Between a soft lithium pack and the circuit board above it, a small camera aircraft needs a barrier that also carries a second board. Datum: the aircraft's centre, at the main board's underside, y to the rear.

The pack is 35 wide, runs from y = -49.5 to 55.5, slides in from the front, and has its top at -6.7. It may swell by 2.6. A pull tab 0.25 thick is stuck on the front half of its top. Solder pins stand 1.4 below the board. Four shell bosses, 4.6 across, end at -1.2 at (±34, ±19.5), and the board's screws pass into them.

The flight controller's underside lies at +12.9, with 2.2 mm screws at (13.6, -10.6) and (-13.6, 10.6), above 5.6 mm holes in the main board. Two foam pads, 16 x 10 x 6, must press on the pack's upper rear edges at 45 degrees. In a hard landing the pack can push with about 11 N. 20,000 a year.

There are 6.7 mm between pack and board, and the pack may take 2.6 of them. The pull tab takes another 0.25, which makes 2.85. A 1.2 mm ABS sheet with its underside at -3.7 leaves 3 mm below it and 1.1 mm between its top and the pins. With its underside at -4 it would leave 2.7 mm, so a fully swollen pack would lack 0.15 mm and press on the sheet. Ribs on top reach up to the board and stiffen it.

Four arms end in 1.2 mm caps that sit over the shell's bosses, so the board's own screws clamp the roof and it needs none of its own. The front edge rises 2.3 mm over 5 mm to lead the pack in. At the rear, two wings at 45 degrees hold the pads. Each pad lies in a pocket whose front wall keeps the sliding pack off its glued edge.

Two posts, 4.6 across at the top, pass through the main board and carry the flight controller. Everything draws up or down, so the injection mould needs no slides.

CAD program (build123d, mm):

```python
"""Bay roof. It keeps the soft pack off the main board's pins, and two posts on it carry the flight controller.
Heights are measured from the seam of the aircraft's shells, 7.8 above the main board's underside."""

import math
from build123d import *

DRAFT = 1
RIB = 0.9
TAP_SHORT = 6.5
PILOT_D, CLEAR_D, BOSS_D = 1.75, 2.5, 4.6
ROOF_HALF, ROOF_Y, ROOF_Z, ROOF_T, ROOF_LIP, ROOF_RIB_X = 19.4, (-45, 56.5), -11.5, 1.2, (5, 2.3), 17.5  # leaves 3 above the pack: 2.6 to swell and 0.25 for its pull tab
PAD_SEAT = (19.6, 48.2, -12.4)  # two pads at 45 degrees in the roof's rear end centre the pack and hold it down
MAIN_SIZE = 76
MAIN_T = 1.6
MAIN_Z = -7.8
MAIN_SCREWS = [(sx * 34, sy * 19.5) for sx in (-1, 1) for sy in (-1, 1)]
PIN_PITCH = 2.54
ROW_H = 8.5
FC_T = 1.2
FC_SCREWS = ((13.6, -10.6), (-13.6, 10.6))
FC_LIFT = 0.3
FC_Z = MAIN_Z + MAIN_T + ROW_H + PIN_PITCH + FC_LIFT
BATTERY_PAD = (16, 10, 6)


def tan(degrees):
    return math.tan(math.radians(degrees))


def post(d, start, end, lean=DRAFT):
    """A drafted post or core pin on the z axis, d across at its free end, wider at its start."""
    wide = d / 2 + abs(end - start) * tan(lean)
    with BuildPart() as pin:
        with BuildSketch(Plane.XZ):
            Polygon((0, start), (wide, start), (d / 2, end), (0, end), align=None)
        revolve(axis=Axis.Z)
    return pin.part


def boss(root, face, pilot):
    """A screw boss from its root to its face, with a blind pilot hole."""
    with BuildPart() as screw_boss:
        add(post(BOSS_D, root, face))
        add(post(PILOT_D - 0.1, face, face + math.copysign(pilot, root - face), 0.5), mode=Mode.SUBTRACT)
    return screw_boss.part


def rib(a, b, root, edge, thick=RIB):
    """A drafted rib from a to b in plan, from the height of its root to that of its free edge."""
    a, b, grown = Vector(a), Vector(b), 2 * abs(edge - root) * tan(0.6)
    with BuildPart() as web:
        with BuildSketch():
            Rectangle((b - a).length + grown, thick + grown)
        extrude(amount=abs(edge - root), taper=0.6)
    return Pos((a + b) / 2 + Vector(0, 0, root)) * Rot(0, 0, math.degrees(math.atan2((b - a).Y, (b - a).X))) * Rot(180 * (edge < root), 0, 0) * web.part


def roof_underside():
    """The bay's roof from the side, as (y, z): a lip at its front leads the battery in."""
    (front, rear), (run, rise) = ROOF_Y, ROOF_LIP
    return [(front, ROOF_Z + rise), (front + run, ROOF_Z), (rear, ROOF_Z)]


def pad_seat():
    """The ridge and the outer corner of the roof's wing that a pad is stuck under, as (x, z)."""
    x, _, z = PAD_SEAT
    half = (BATTERY_PAD[1] / 2 + 0.3) / math.sqrt(2)
    return (x - half, z + half), (x + half, z - half)


top, socket_d = ROOF_Z + ROOF_T, BOSS_D + 0.3
arm_x, arm_y = MAIN_SCREWS[-1]
with BuildPart() as roof:
    with BuildSketch(Plane.YZ):
        Polygon(*roof_underside(), *[(y, z + ROOF_T) for y, z in roof_underside()[::-1]], align=None)
    extrude(amount=ROOF_HALF, both=True)
    # each pad lies in a pocket, whose front wall shields its glued edge
    (x0, z0), (x1, z1) = pad_seat()
    rise, skin_t, start = z0 - ROOF_Z, ROOF_T * math.sqrt(2), 2 * PAD_SEAT[1] - ROOF_Y[1]
    wing = [(x0 - rise - skin_t, ROOF_Z), (x0, z0 + skin_t), (x1 + skin_t / 2, z1 + skin_t / 2), (x1, z1), (x0 + rise, ROOF_Z)]
    pocket = [(x0 - rise, ROOF_Z), (x0, z0), (x0 + rise, ROOF_Z)]
    for outline, front, mode in ((wing, start - ROOF_T, Mode.ADD), (pocket, start, Mode.SUBTRACT)):
        with BuildSketch(Plane.XZ.offset(-ROOF_Y[1])):
            Polygon(*outline, align=None)
            mirror(about=Plane.YZ)
        extrude(amount=ROOF_Y[1] - front, mode=mode)
    # four arms end in caps, which sit on the bosses under the board
    with BuildSketch(Plane.XY.offset(ROOF_Z)):
        with Locations((0, -arm_y), (0, arm_y)):
            Rectangle(2 * arm_x, socket_d + ROOF_T)
    extrude(amount=ROOF_T)
    add([rib((-arm_x, y), (arm_x, y), top, MAIN_Z) for y in (-arm_y, arm_y)])
    add([rib((x, 2 - MAIN_SIZE / 2), (x, start - 0.4), top, MAIN_Z) for x in (-ROOF_RIB_X, ROOF_RIB_X)])
    add([Pos(x, y) * post(socket_d + 2 * ROOF_T, ROOF_Z, MAIN_Z) for x, y in MAIN_SCREWS])
    add([Pos(x, y) * (post(socket_d, ROOF_Z, MAIN_Z - ROOF_T, 3) + post(CLEAR_D, ROOF_Z, MAIN_Z)) for x, y in MAIN_SCREWS], mode=Mode.SUBTRACT)
    pilot = TAP_SHORT - FC_T + 1
    add([Pos(x, y) * boss(top, FC_Z, pilot) for x, y in FC_SCREWS])
    add([Pos(x, y) * post(CLEAR_D, ROOF_Z, FC_Z - pilot - ROOF_T) for x, y in FC_SCREWS], mode=Mode.SUBTRACT)

result = roof.part
```
